Hold the end of a cable conduit well out from a robot's elbow, so that the lower arm can swing through between the two.

Datum: midway between two M6 threads, 32 mm apart across the forearm, in a flat ledge. The ledge reaches 17 mm back and 14 mm forward of them, and 28 mm to either side at least. A bought clamp grips the conduit; its seat is 84 x 22 mm with two M6 threads 68 mm apart, in line with the ledge's. The seat's middle must lie 138 mm out from the ledge and 26 mm back, facing backward. The conduit points outward there, leaning back by 20°.

The hanging loop weighs about 2.5 kg on this end and is shaken at up to 2 g: call it 50 N in any direction. Coolant mist; 400 a year.

Foot, reach and tilted seat are three flats in a row, so one strip of sheet with two bends makes the whole bracket. It is laser-cut from 3 mm DC01 and zinc-plated after bending.

The foot is 27 × 54 mm and has two 6.6 mm holes. A square bend starts the web, which stands 114 mm out from the ledge. The second bend turns the last flat back by 20°, and that aims the conduit. There the strip widens from 54 to 84 mm, to back the clamp over its full width.

The web is weakest at the foot's bend. A sideways 50 N at 138 mm gives 6.9 N m on 54 × 3²/6 = 81 mm³, or 85 MPa, which mild sheet carries. The inside bend radius is 3 mm, equal to the thickness.

The part in CadQuery (millimetres):

```python
"""Conduit bracket. Its foot lies on the elbow housing's ledge. Its ear aims the conduit outward, past the lower arm's flank.

The brief's datum lies at (328, -116, 0) here; -Y points out from the ledge, -X back, and Z across the forearm."""

import math
import cadquery as cq

METRIC = {6: (1, 6.6, 10, 5, 11)}
LEDGE_Y, BRACKET_Z, BRACKET_X, BRACKET_T = -116, 0, 328, 3
BRACKET_WEB_X, BRACKET_KNEE_Y, BRACKET_BEND, BRACKET_EAR = 314, -230, 20, 27  # the web's outer face, its end, and from there to the clamp
CLAMP_W = 84
CLAMP_T = 22
CLAMP_SCREW_Z = 34


def polar(r, degrees):
    return r * math.cos(math.radians(degrees)), r * math.sin(math.radians(degrees))


BRACKET_SCREWS = [(0, j * 16) for j in (-1, 1)]
BRACKET_R, BRACKET_W, BRACKET_TOE = 3, 54, BRACKET_X + 10
EAR = cq.Plane(
    origin=(BRACKET_WEB_X, BRACKET_KNEE_Y, BRACKET_Z),
    xDir=(*polar(1, -90 - BRACKET_BEND), 0),
    normal=(*polar(1, -BRACKET_BEND), 0),
)
EAR_SIDE = [(3, BRACKET_W / 2), (BRACKET_EAR - 8, CLAMP_W / 2), (BRACKET_EAR + 8, CLAMP_W / 2), (BRACKET_EAR + CLAMP_T / 2 + 1, CLAMP_W / 2 - 4)]

t, web, shift = BRACKET_T, BRACKET_WEB_X, BRACKET_T * math.tan(math.radians(BRACKET_BEND / 2))
outer, inner = (EAR.toWorldCoords((EAR_SIDE[0][0], 0, z)).toTuple()[:2] for z in (0, -t))

part = (
    cq.Workplane("XY", origin=(0, 0, BRACKET_Z))
    .polyline([(BRACKET_TOE, LEDGE_Y), (web - t, LEDGE_Y), (web - t, BRACKET_KNEE_Y + shift), inner, outer,
               (web, BRACKET_KNEE_Y), (web, LEDGE_Y - t), (BRACKET_TOE, LEDGE_Y - t)])
    .close()
    .extrude(BRACKET_W / 2, both=True)
)
for x, y, r in [
    (web - t, LEDGE_Y, BRACKET_R + t),
    (web - t, BRACKET_KNEE_Y + shift, BRACKET_R),
    (web, BRACKET_KNEE_Y, BRACKET_R + t),
    (web, LEDGE_Y - t, BRACKET_R),
]:
    part = part.edges("|Z").edges(cq.selectors.NearestToPointSelector((x, y, BRACKET_Z))).fillet(r)

ear = (
    cq.Workplane(EAR)
    .polyline(EAR_SIDE + [(x, -y) for x, y in EAR_SIDE[::-1]])
    .close()
    .pushPoints([(BRACKET_EAR, y) for y in (-CLAMP_SCREW_Z, CLAMP_SCREW_Z)])
    .circle(METRIC[6][1] / 2)
    .extrude(-t)
)
screws = (
    cq.Workplane("XZ", origin=(BRACKET_X, LEDGE_Y, BRACKET_Z))
    .pushPoints(BRACKET_SCREWS)
    .circle(METRIC[6][1] / 2)
    .extrude(t)
)

result = part.union(ear).cut(screws)
```
